- Seals a docking station's suction nozzle against the back of a robot while its dust bin is sucked empty.
- Datum: the nozzle's end plane, positive toward the robot.
- Nozzle: rigid, outside 60.4 × 24.9 at its end, corner radius 3.7, growing by 0.15 over the first 7 mm back. Nothing else may hold the seal.
- Robot: a round back of radius 164.5 about a vertical axis 169 ahead of the datum. It arrives by its own drive, so it can push only lightly.
- A door 42 wide swings out of the robot into the opening and must not catch.
- The station's front panel leaves an opening of 66 × 30.5 round the seal.
- About 20 kPa of suction; dust and grit; several dockings a day.
- 60,000 a year.

The robot arrives gently, and never quite in the same place, so the seal must give way. EPDM, pressed in a mould, stays soft and ages well.

It is a short sleeve with a bore of 58 × 22.5 mm and an outside of 62.8 × 27.3 mm, and it is stretched on over 7 mm. There the rigid nozzle bears the suction. Stretched by 5%, it grips with about 10 N, and its outside comes to 65 × 29.5 mm, which leaves 0.5 mm to the panel all round. A bore only 0.2 to 0.35 mm narrower than the nozzle wouldn't hold: a stretch of about 0.5% grips with only 1 N or so, and the moulding tolerance, about ±0.4 mm, can take even that.

Only a short end stands free: 5 mm in the middle and 8 mm at the sides. A longer one would be sucked in more easily. It is cut to a radius of 163.9 mm about the robot's axis, so it meets the round back everywhere at once, and is squeezed by about 0.6 mm. A plain wall of 2.4 mm would be too stiff for that: pressed end-on, 410 mm² of EPDM with a modulus of 2.5 MPa needs about 90 N, and the robot's two wheels push with about 12 N.

So the wall steps in over the nozzle's end, to an opening of about 57 × 21.5 mm once fitted. From there a lip 0.6 mm thick turns outward like the brim of a hat. A bead 1 mm high along its edge touches the robot, and 1.2 mm of room behind lets it bend. It bends like a strip 2.1 mm long and 170 mm wide: 0.6 mm takes about 1.5 N, or about 6 N if friction holds the bead fast. The suction then draws it onto the robot. A straight lip that leaned outward by 30° would dig in instead: it slides only where the friction is under 0.58, and rubber has about 0.8.

The groove behind the lip opens up and down, and so do the mould's halves; the core comes out in two parts, to the front and the rear.

The fitted opening, 57 mm wide, leaves 7.5 mm on each side of the door.

The model, in build123d, shows the rubber free, before it is stretched on:

```python
"""Dock mouth. Stretched over the nozzle, which bears the vacuum; its short lip follows the robot's round back.

The nozzle's end plane, the brief's datum, is y = -75 here. The robot lies toward -y, and z is up from the floor.
"""

import math
from build123d import *

DRAFT = 0.6
RADIUS = 165
DOCK_Y = 244
MOUTH, NOZZLE_END, MOUTH_GRIP = (28.5, 30.5, 52), -75, 7  # the nozzle's bore: half width, floor, ceiling; in it the robot's door has about 7.5 to spare on each side
STRETCH = 1.2  # the nozzle spreads the rubber by this on each side
LIP_END = RADIUS - 1.1  # from the robot's axis; the robot's back squeezes the lip by 0.6
LIP_T, LIP_REACH, BEAD, LIP_ROOM = 0.6, 3, 1, 1.2  # thickness, reach beyond the opening, the bead's height, and the room behind to bend into
CUT = Mode.SUBTRACT


def disc(d, x=0, y=0):
    with BuildSketch() as s:
        with Locations((x, y)):
            Circle(d / 2)
    return s.sketch


def rect(x0, x1, y0, y1, r=0):
    with BuildSketch() as s:
        with Locations(((x0 + x1) / 2, (y0 + y1) / 2)):
            RectangleRounded(abs(x1 - x0), abs(y1 - y0), r) if r else Rectangle(abs(x1 - x0), abs(y1 - y0))
    return s.sketch


def prism(outline, start, end, draft=DRAFT, along="z"):
    """The outline, full size at start and leaning in by draft toward end. Along x it is drawn in (y, z), along y in (x, z)."""
    plane, way = {"z": (Plane.XY, 1), "x": (Plane.YZ, 1), "y": (Plane.XZ, -1)}[along]
    root = Plane((0, 0, way * start), z_dir=(0, 0, math.copysign(1, way * (end - start))))
    solids = []
    for face in outline.faces():
        solid = Solid.extrude(Pos(root.origin) * face, root.z_dir * abs(end - start))
        if draft:
            solid = solid.draft([f for f in solid.faces() if f.bounding_box().size.Z > 0.01], root, draft)
        solids.append(plane.location * solid)
    return solids[0] if len(solids) == 1 else Compound(solids)


def pad(outline, start, end, draft=DRAFT, along="z", mode=Mode.ADD):
    add(prism(outline, start, end, draft, along), mode=mode)


def pocket(outline, start, end, draft=DRAFT, along="z"):
    pad(outline, start, end, draft, along, CUT)


def mouth(grow=0):
    half, low, high = MOUTH
    return rect(-half - grow, half + grow, low - grow, high + grow, 2 + grow)


def fitted(grow):
    """The free outline that the nozzle stretches to mouth(grow)."""
    return mouth(grow - STRETCH)


def layer(outline, near, far):
    """The outline between two distances behind the lip's end, curved like the robot's back."""
    shell = disc(2 * (LIP_END + far), 0, -DOCK_Y) - disc(2 * (LIP_END + near), 0, -DOCK_Y)
    return prism(outline, NOZZLE_END, -90, 0, "y") & prism(shell, 0, 70, 0)


with BuildPart() as p:
    # the grip, 5% tighter than the nozzle, with a step over the nozzle's end
    pad(mouth(2.9), NOZZLE_END + MOUTH_GRIP, -86, 0, "y")
    pocket(mouth(0.5), NOZZLE_END, -50, 0, "y")
    pocket(disc(2 * (LIP_END + BEAD + LIP_T + LIP_ROOM), 0, -DOCK_Y), 0, 70, 0)
    # the lip: a neck round the opening, and a thin brim with a bead along its edge
    add(layer(fitted(LIP_T), BEAD + LIP_T / 2, BEAD + LIP_T + LIP_ROOM + 1))
    add(layer(fitted(LIP_REACH), 0, BEAD + LIP_T))
    add(layer(fitted(LIP_REACH - LIP_T), -1, BEAD), mode=CUT)
    pocket(fitted(0), -90, -70, 0, "y")

result = p.part
```
